- Collects what a robot's sweeping roller throws up; a cleaner slides it out sideways and empties it without tools.
- Datum: centre of the dirt inlet, on the steel deck's top; x points at the suction duct, millimetres.
- Inlet: an oval spout, 85 × 29, standing 3 high.
- Suction duct: its face, at about x 74, carries 4 mm of soft foam round a 25 mm hole at y 13, z 21.
- Deck holes, 6.6 mm, at (−140, 0) and (−60, 0). Screw tips end flush with the deck at (−135, ±12).
- Inside: a filter cartridge, 100 × 45 × 17 by name, ahead of the suction hole. It is shaped to the box: 45.5 high, 98.8 wide tapering to 97.4 at its foot, and 94 wide in its top 5, inside the lid's rim.
- Must hold at least 0.6 litres, and keep it when the fan stops.
- Free space: x from −233, y −70 to 41, z up to 55, but only 51 beyond x 70, where a cable crosses, lid included. The deck rises 25 with the box on it; the box is drawn out with the deck lowered.
- 1,000 needed a year.

The dirt comes up through the floor and must not fall back, so an oval wall 34 mm high stands round the inlet. Up to its rim the box holds about 260 × 99 × 31.5 mm less the wall's own room: 0.7 litres.

It is an open ABS moulding, 287 × 104 × 48 mm, with 2.5 mm walls and 1° of draft; the lid is separate so that the core can leave. The suction hole is drilled afterwards. Ribs on the walls and floor hold the filter upright in front of it.

Two magnets in the floor hold the box to the steel deck. Two studs, 2 mm long, drop into the deck's holes and keep the box pressed against the duct's foam, at about 2.8 of its 4 mm. To take it out, the cleaner lifts it off studs and spout, and pulls the 44 mm tab. Shallow dimples clear the screw tips.

The model, in build123d:

```python
"""Dust box. x and y are the brief's; z = 0 lies 82 mm below its datum, the deck's top (FRAME_Z)."""

import math
from functools import cache
from build123d import *

CUT = Mode.SUBTRACT
UP = (0, 0, 1)
DOWN = (0, 0, -1)
RIGHT = (1, 0, 0)
SIDES = (-1, 1)
WALL = 3
PLATE = 3
FRAME_Z = 82
THROAT = (80, 24)
DUST_X, DUST_Y, DUST_H, DOCK_AT = (-215, 72), (-66, 38), 48, (98, 13)  # 0.7 litres; it is drawn out with the deck lowered
DRIP_X = range(-140, 141, 40)


def tan(angle):
    return math.tan(math.radians(angle))


def at(x, y, z, way=UP):
    """A place whose +Z points along way; its X stays the product's X where it can."""
    return Location(Plane((x, y, z), x_dir=(0, way[0], 0) if way[0] else RIGHT, z_dir=way))


def on(frames, places):
    """Each of places in each of frames."""
    frames, places = ([v] if isinstance(v, Location) else v for v in (frames, places))
    return [f * p for f in frames for p in places]


HERE = Location()
HOOD_SCREWS = [at(s * 135, y, FRAME_Z - PLATE - WALL, DOWN) for s in SIDES for y in (-12, 12)]
DUST_MAGNETS = [Pos(x, -38, FRAME_Z) for x in (-140, 25)]


def outline(points):
    """A face through points (x, y) or (x, y, corner radius)."""
    corners, spots = [], [Vector(p[0], p[1]) for p in points]
    for k, point in enumerate(points):
        here, r = spots[k], point[2] if len(point) > 2 else 0
        back, ahead = (spots[k - 1] - here).normalized(), (spots[(k + 1) % len(spots)] - here).normalized()
        half = math.acos(max(-1, min(1, back.dot(ahead)))) / 2
        run = r / math.tan(half)
        crown = here + (back + ahead).normalized() * (r / math.sin(half) - r) if r else None
        corners.append((here + back * run, crown, here + ahead * run))
    edges = []
    for (start, crown, end), following in zip(corners, corners[1:] + corners[:1]):
        if crown is not None:
            edges.append(Edge.make_three_point_arc(start, crown, end))
        if (following[0] - end).length > 1e-6:
            edges.append(Edge.make_line(end, following[0]))
    face = Face(Wire(edges))
    return face if face.normal_at().Z > 0 else Face(Wire([e.reversed(True) for e in reversed(edges)]))


def span(size, middle=0):
    return middle - size / 2, middle + size / 2


def rect(x, y, r=0):
    return outline([(x[0], y[0], r), (x[1], y[0], r), (x[1], y[1], r), (x[0], y[1], r)])


def oval(w, h, y=0):
    return rect(span(w), span(h, y), min(w, h) / 2)


def disc(d, x=0, y=0):
    return Pos(x, y) * Face(Wire.make_circle(d / 2))


def solid(face, z, draft=0):
    """The face, drawn from z[0] to z[1]; with draft it shrinks on the way."""
    body = Solid.extrude_taper(face, (0, 0, abs(z[1] - z[0])), draft) if draft else Solid.extrude(face, (0, 0, abs(z[1] - z[0])))
    return Pos(0, 0, z[0]) * (body if z[1] > z[0] else body.mirror(Plane.XY))


def pad(face, z, places=HERE, mode=Mode.ADD, draft=0):
    add([p * solid(face, z, draft) for p in on(places, HERE)], mode=mode)


def pocket(face, z, places=HERE, draft=0):
    pad(face, z, places, CUT, draft)


def holes(places, d, depth=20, start=0):
    """Round holes along each place's -Z."""
    pocket(disc(d), (start, -depth), places)


DUST_WALL, DUST_TOP, DUST_PORT_Z, FILTER_X = 2.5, FRAME_Z + DUST_H, FRAME_Z + 21, (47, 64)


def dust_plan(less=0):
    return rect((DUST_X[0] + less, DUST_X[1] - less), (DUST_Y[0] + less, DUST_Y[1] - less), max(7 - less, 1))


DUST_PORT = Pos(DUST_X[1] - (DUST_TOP - DUST_PORT_Z) * tan(1), DOCK_AT[1], DUST_PORT_Z) * Rot(0, 91, 0)
DAM_Z = FRAME_Z + 34


@cache
def make_dust_box():
    with BuildPart() as box:
        pad(dust_plan(), (DUST_TOP, FRAME_Z), draft=1)
        pocket(dust_plan(DUST_WALL), (DUST_TOP, FRAME_Z + DUST_WALL), draft=1)
        pad(oval(THROAT[0] + 11, THROAT[1] + 11), (FRAME_Z, DAM_Z), draft=1)
        pocket(oval(THROAT[0] + 6, THROAT[1] + 6), (FRAME_Z, DAM_Z), draft=1)
        guides = [Pos(FILTER_X[0] - 1.3, y) for y in (DUST_Y[0] + 4.8, DUST_Y[1] - 4.8)] + [Pos(FILTER_X[1] + 3.1, y) * Rot(0, 0, 90) for y in (-48, -8)]
        pad(rect(span(2.4), span(6)), (FRAME_Z + 1, DUST_TOP - 6), guides, draft=0.6)  # the filter slides in between these
        pad(disc(10.5), (0, 5), DUST_MAGNETS, draft=1)
        pocket(disc(6.1), (0, 3), DUST_MAGNETS)
        pad(disc(6.3), (0, -2), [Pos(x, 0, FRAME_Z) for x in DRIP_X[:3:2]], draft=5)  # these drop into the frame and keep the gasket squeezed
        pocket(disc(6), (0, 0.8), [Pos(p.position.X, p.position.Y, FRAME_Z) for p in HOOD_SCREWS[:2]], draft=5)  # room for the screws' tips
        pad(rect((DUST_X[0] - 14, DUST_X[0] + 2), span(44, -30), 1.5), (DUST_TOP - DUST_WALL, DUST_TOP))  # pull tab
        holes(DUST_PORT, 25, 4, 1)
    return box.part


result = make_dust_box()
```
